Four of these clamp an aluminium barrel between two plates of an electric cylinder, and they carry its thrust. Measured from the lower plate's upper face, the lower plate is 22 mm thick with a through M12 thread. The upper plate begins at 414 mm with a 15.5 mm hole. An M12 nut and washer seat at 429 mm, in a pocket whose mouth is at 446 mm and must not be overtopped. The barrel's flat side runs 8 mm from the part's axis. Each is tightened to 20 kN; a barrel at 60 °C and the peak thrust raise that to 34 kN. Workshop air, 1,200 a year.

A force of 34 kN has to pass an M12 thread, so strength at the thread picks the steel. I turn the part from ground 42CrMo4 bar, bought quenched and tempered, and chrome it against rust.

The shank is 15 mm, which leaves 0.5 mm to the barrel. At the foot a relief of 9.4 mm lets the shank's shoulder sit flat on the plate. It is the weakest section: 34,000 / 69.4 = 490 MPa, too much for plain C45.

The foot is 20 mm long and ends 2 mm inside the lower plate. The upper end stops at 445 mm, 1 mm below the pocket's mouth. Two flats, 13 mm across and 9 mm long, take a spanner for screwing the rod in. They lie where the upper plate's hole later covers them.

CAD program (build123d, mm):

```python
"""Tie rod. Of bar that is bought quenched and tempered (42CrMo4 +QT), since a warm barrel adds to its preload."""

from build123d import *

LEAD_IN = 0.8  # chamfer at bores and spigots
HOUSING_H = 90
BLOCK_H = 45
BARREL_Z = HOUSING_H + BLOCK_H
BARREL_L = 369
FRONT_Z = BARREL_Z + BARREL_L
FRONT_T = 32
TIE_D = 15
TIE_THREAD, TIE_FOOT, TIE_TIP, TIE_RELIEF_D, TIE_RELIEF = 12, 20, 21, 9.4, 3.5
TIE_FLATS, TIE_FLATS_L = 13, 9
TIE_L = FRONT_Z + FRONT_T - 1 - HOUSING_H  # above the lower plate
DOWN = (Align.CENTER, Align.CENTER, Align.MAX)
CUT = Mode.SUBTRACT


def chamfered(rows):
    """Rows of (diameter, z) or (diameter, z, chamfer) as corner points (radius, z)."""
    corners, points = [Vector(row[0] / 2, row[1]) for row in rows], []
    for k, row in enumerate(rows):
        here = corners[k]
        if len(row) == 2:
            points.append(here)
        else:
            points += [here + (other - here).normalized() * row[2] for other in (corners[k - 1], corners[(k + 1) % len(rows)])]
    return [(p.X, p.Y) for p in points]


def half_section(*rows):
    """The sketch that a turned shape is revolved from."""
    with BuildSketch(Plane.XZ) as section:
        with BuildLine():
            Polyline(*chamfered(rows), close=True)
        make_face()
    return section.sketch


TIE_SHANK = TIE_L - TIE_TIP

with BuildPart() as rod:
    revolve(half_section((0, -TIE_FOOT), (TIE_THREAD, -TIE_FOOT, 1.2), (TIE_THREAD, -TIE_RELIEF), (TIE_RELIEF_D, -TIE_RELIEF), (TIE_RELIEF_D, 0), (TIE_D, 0),
                         (TIE_D, TIE_SHANK, LEAD_IN), (TIE_THREAD, TIE_SHANK), (TIE_THREAD, TIE_L, 1.2), (0, TIE_L)), Axis.Z)
    with Locations(*[(side * (TIE_FLATS + TIE_D) / 2, 0, TIE_SHANK) for side in (-1, 1)]):  # spanner flats, inside the upper plate
        Box(TIE_D, TIE_D, TIE_FLATS_L, align=DOWN, mode=CUT)

result = rod.part
```
